- Holds a rotary latch cam at each end of its 70° turn; two work on opposite sides of the cam.
- Datum: the cam's axis. The cam is 64 across, with rim notches 1.2 deep and 3 in radius.
- Two fixed pins, 3 diameter, stand 48 apart on a line 36 from the axis.
- Height available: 8.6, between a cover and the door's pads.
- The pair should make the cam need at least 0.3 N m to start. Each may press on the plain rim with 8 N at most, since the port's torque is limited.
- Must stay under load for years without going slack, at room temperature, with washes at 60 °C. No grease.
- 16,000 a year.

A spring that sits loaded all its life needs a plastic that creeps little, so this is unfilled PEEK, moulded standing on edge.

It is a leaf 1.6 thick and 8.4 high between two eyes, with a V-shaped nose in the middle. The nose stands 0.8 deeper than the notch, so it is never loose, and leaving the notch adds 1.2. At an estimated 3.3 N/mm that is 2.6 N in the notch and 6.6 N on the rim. Strain on the rim is about 6 x 1.6 x 2.0 / 48² = 0.8%. A leaf 2 mm thick would be nearly twice as stiff and would exceed the 8 N limit.

The nose's outer radius is 2.3, so it beds in the 3 mm notch. The eyes are slotted 0.3 along the leaf, which lets the ends turn and slide as it bows. The starting torque depends on friction at the notch's edge and has to be tested.

The model, in FreeCAD:

```python
"""Detent spring. A leaf of 3.3 N/mm between two eyes, which turn and slide on their pins; its nose points to -x, at the cam.
The origin is midway between the pins, so the cam's axis stands at x = -36."""

import math

import FreeCAD as App
import Part
from FreeCAD import Vector

LEAST_DRAFT = 0.6
PLAY = 0.3
CAM_D = 64
CAM_H = 8.4
DETENT_X, DETENT_SPAN, DETENT_T, DETENT_H, DETENT_PIN, DETENT_DROP, DETENT_SET = 36, 48, 1.6, CAM_H, 3, 1.2, 0.8
CORNER = 0.001  # radius at the foot of the corners between leaf and eyes; it grows with the draft

bend = 1.5
setback = bend * math.tan(math.radians(22.5))
nose = CAM_D / 2 - DETENT_DROP - DETENT_SET - DETENT_X + DETENT_T / 2 - setback
draft = DETENT_H * math.tan(math.radians(LEAST_DRAFT))


def outline(arcs, z):
    """A closed wire of arcs (x, y, radius, start angle, end angle), with lines between those that do not touch."""
    points = []
    for x, y, r, start, end in arcs:
        angles = [math.radians(a) for a in (start, (start + end) / 2, end)]
        points.append([Vector(x + r * math.cos(a), y + r * math.sin(a), z) for a in angles])
    edges = []
    for i, (first, middle, last) in enumerate(points):
        edges.append(Part.Arc(first, middle, last).toShape())
        following = points[(i + 1) % len(points)][0]
        if last.distanceToPoint(following) > 1e-6:
            edges.append(Part.LineSegment(last, following).toShape())
    return Part.Wire(edges)


def spring_outline(z, inset):
    """The leaf and its eyes, drawn anticlockwise from the lower bend on the +x side."""
    half = DETENT_T / 2 - inset
    eye = DETENT_PIN / 2 + DETENT_T + 0.2
    eye_y = DETENT_SPAN / 2
    bend_y = -nose + setback
    nose_x = nose + bend / math.sin(math.radians(45))

    # corners between leaf and eyes
    x = DETENT_T / 2 + CORNER
    y = eye_y - math.sqrt((eye + CORNER) ** 2 - x ** 2)
    r = inset + CORNER
    a = math.degrees(math.acos(x / (eye + CORNER)))

    return outline([
        (-bend, -bend_y, bend + half, 0, 45),
        (nose_x, 0, bend - half, 225, 135),
        (-bend, bend_y, bend + half, -45, 0),
        (x, y, r, 180, 180 - a),
        (0, eye_y, eye - inset, -a, 180 + a),
        (-x, y, r, a, 0),
        (-bend, bend_y, bend - half, 0, -45),
        (nose_x, 0, bend + half, 135, 225),
        (-bend, -bend_y, bend - half, 45, 0),
        (-x, -y, r, 0, -a),
        (0, -eye_y, eye - inset, 180 - a, 360 + a),
        (x, -y, r, 180 + a, 180),
    ], z)


def slot_outline(y, z, growth):
    """A slot for a pin, long in y."""
    r = (DETENT_PIN + 0.24) / 2 + growth
    return outline([(0, y + PLAY / 2, r, 0, 180), (0, y - PLAY / 2, r, 180, 360)], z)


spring = Part.makeLoft([spring_outline(0, 0), spring_outline(DETENT_H, draft)], True, True)
for y in (-DETENT_SPAN / 2, DETENT_SPAN / 2):
    slot = Part.makeLoft([slot_outline(y, 0, 0), slot_outline(y, DETENT_H, draft)], True, True)
    spring = spring.cut(slot)

result = spring
Part.show(result)
```
